In a drawing robot a small servo raises the marker's holder against a spring, through a crank that swings 100 deg from straight up; 20,000 cranks are needed a year. Distances run along the servo's shaft from its nose: the spline, 21 teeth, 4.8 mm over the tips and 4.35 mm at the roots, is 3.2 mm long and has an M2 thread in its end for a screw with a 4 mm head; the holder's flat tab begins at 6.6 mm and the holder's body at 12.4 mm. With the marker up, the tab's underside is 7 mm above the shaft's axis, and the holder can then sink 5 mm to its own stop, where the crank must leave it free. The spring and a child pulling out the marker load the tab with up to 6 N.

The raised height fixes the sum of arm and pin radius at 7 mm. An arm of 5 mm with a 4 mm pin meets it. At 100 deg the pin has dropped 5 x (1 - cos 100°) = 5.9 mm, more than the holder's 5 mm, so the holder comes free. An arm of 4 mm would drop only 4.7 mm and still carry it.

Straight up, the load runs through the shaft's axis and makes no torque, so pulling at the marker doesn't turn the servo.

PA6, injection moulded, is tough enough for the fine spline, which is moulded with 0.04 mm of room on the diameter. The arm is 2.2 mm thick. The pin is 6.5 mm long and ends at 11.1 mm, which puts 4.5 mm of it under the tab and leaves 1.3 mm to the holder's body. At 6 N its root sees about 26 N mm, or 4 MPa. A small cored hole from behind keeps the thick root from sinking.

The model, in CadQuery:

```python
"""Pen crank. z along the servo's shaft from its nose, x along the arm."""

import math
import cadquery as cq

PIN_DRAFT = 0.6
SERVO_SHAFT = 3.2
SERVO_SHAFT_D, SPLINE_ROOT_D, SPLINE_TEETH = 4.8, 4.35, 21  # the output spline of a 9 g servo
CRANK, CRANK_ARM, CRANK_FACE, CRANK_PIN_D, CRANK_PIN = 5, 2.2, 4.6, 4, 6.5


def servo_shaft_section(more=0.0):
    """The servo's spline."""
    radii = [(SERVO_SHAFT_D + more) / 2, (SPLINE_ROOT_D + more) / 2] * SPLINE_TEETH
    angles = [math.pi * k / SPLINE_TEETH for k in range(len(radii))]
    points = [(radius * math.cos(a), radius * math.sin(a)) for radius, a in zip(radii, angles)]
    return cq.Workplane("XY").polyline(points).close()


hub = cq.Workplane("XY", origin=(0, 0, 0.4)).circle(4).extrude(CRANK_FACE - 0.4)
arm = (
    cq.Workplane("XY", origin=(CRANK / 2, 0, CRANK_FACE - CRANK_ARM))
    .slot2D(CRANK + CRANK_PIN_D + 1.6, CRANK_PIN_D + 1.6)
    .extrude(CRANK_ARM)
)
pin = (
    cq.Workplane("XY", origin=(CRANK, 0, CRANK_FACE))
    .circle((CRANK_PIN_D + 0.02) / 2)
    .extrude(CRANK_PIN, taper=PIN_DRAFT)
)

spline = servo_shaft_section(0.04).extrude(SERVO_SHAFT)
screw_hole = cq.Workplane("XY").circle(2.2 / 2).extrude(CRANK_FACE)
lead_in = (
    cq.Workplane("XY", origin=(0, 0, 0.4))
    .circle((SPLINE_ROOT_D - 0.1) / 2 + 0.4)
    .extrude(0.4, taper=45)
)
pilot = (
    cq.Workplane("XY", origin=(CRANK + 0.2, 0, CRANK_FACE - CRANK_ARM))
    .circle(1.6 / 2)
    .extrude(5, taper=PIN_DRAFT)
)

crank = hub.union(arm).union(pin).cut(spline).cut(screw_hole).cut(lead_in).cut(pilot)

result = crank
```
